Design the two front legs of a 32 kg drone that lands vertically on hard pads; a fin at the tail is its third foot. The legs hang from a flat seat under the belly, 88 × 56 mm, with four M4 bolts on a pattern 56 across and 40 along. From the centre of that pattern, each leg must end 299 mm to the side, 78 mm ahead and 195 mm below the seat, where a plastic shoe made to suit is pushed on. A landing at 2.5 g puts 330 N on each foot, or 660 N on one if it touches first. It works outdoors, and 100 sets are made a year.

One piece from foot to foot avoids a joint where the bending is greatest. I cut it from 8 mm 7075-T6 plate by laser and bend it twice.

With 660 N on one foot, the start of the bend, 241 mm inboard of the toe, sees 159 N m. A section 40 wide and 8 thick has 427 mm³, so bending gives 372 MPa, and the twist from the 78 mm sweep brings it to about 390. 7075-T6 yields near 500; 6061 would stay bent.

The middle widens to 56 mm where the bolts pass, so the holes don't cost strength. Each bend is 40° at an inside radius of 48, six times the thickness. Handbooks ask for eight or more when plate this thick is bent square in T6, so trial bends must first show that it doesn't crack. From the bend the leg tapers from 40 to 26 mm as the moment falls, and sweeps forward in the flat blank, which needs no third bend. The last 24 mm are parallel, for the shoe.

The part in CadQuery (millimetres):

```python
"""Leg bow. x runs to the left, y aft, z up. The origin is at the middle of the bolt pattern on the underside; the face against the seat is z = 8."""

import math
import cadquery as cq

BOW_THICK = 8
BOW_WIDTH = 40
BOW_FLAT = 58
BOW_RADIUS = 48
BOW_ANGLE = 40
LEG_LENGTH, LEG_SWEEP, LEG_TIP, LEG_TOE, BOW_PAD, BOW_BOLTS = 274, 78, 26, 24, (88, 56), (56, 40)


def leg_plane():
    """On the underside of the left leg where its bend ends; x runs down the leg."""
    a = math.radians(BOW_ANGLE)
    return cq.Plane(
        origin=(BOW_FLAT + BOW_RADIUS * math.sin(a), 0, BOW_RADIUS * (math.cos(a) - 1)),
        xDir=(math.cos(a), 0, -math.sin(a)),
        normal=(math.sin(a), 0, math.cos(a)),
    )


def leg_outline():
    toe = LEG_LENGTH - LEG_TOE
    return [(0, -BOW_WIDTH / 2), (toe, -LEG_SWEEP - LEG_TIP / 2), (LEG_LENGTH, -LEG_SWEEP - LEG_TIP / 2),
            (LEG_LENGTH, -LEG_SWEEP + LEG_TIP / 2), (toe, -LEG_SWEEP + LEG_TIP / 2), (0, BOW_WIDTH / 2)]


def pad_edge():
    """The bow is wider where the bolts pass through it."""
    return [(BOW_PAD[0] / 2, BOW_PAD[1] / 2), (BOW_FLAT - 2, BOW_WIDTH / 2)]


edge = [(0, BOW_PAD[1] / 2), *pad_edge(), (BOW_FLAT, BOW_WIDTH / 2)]
flat = (
    cq.Workplane("XY")
    .polyline([*edge, *((x, -y) for x, y in edge[::-1])])
    .close()
    .extrude(BOW_THICK)
)
bend = (
    cq.Workplane("YZ", origin=(BOW_FLAT, 0, 0))
    .moveTo(0, BOW_THICK / 2)
    .rect(BOW_WIDTH, BOW_THICK)
    .revolve(BOW_ANGLE, (0, -BOW_RADIUS, 0), (1, -BOW_RADIUS, 0))
)
leg = cq.Workplane(leg_plane()).polyline(leg_outline()).close().extrude(BOW_THICK)

bolts = cq.Workplane("XY").rarray(*BOW_BOLTS, 2, 2).circle(4.5 / 2).extrude(BOW_THICK)
bow = flat.union(bend).union(leg).mirror("YZ", union=True).cut(bolts)

result = bow
```
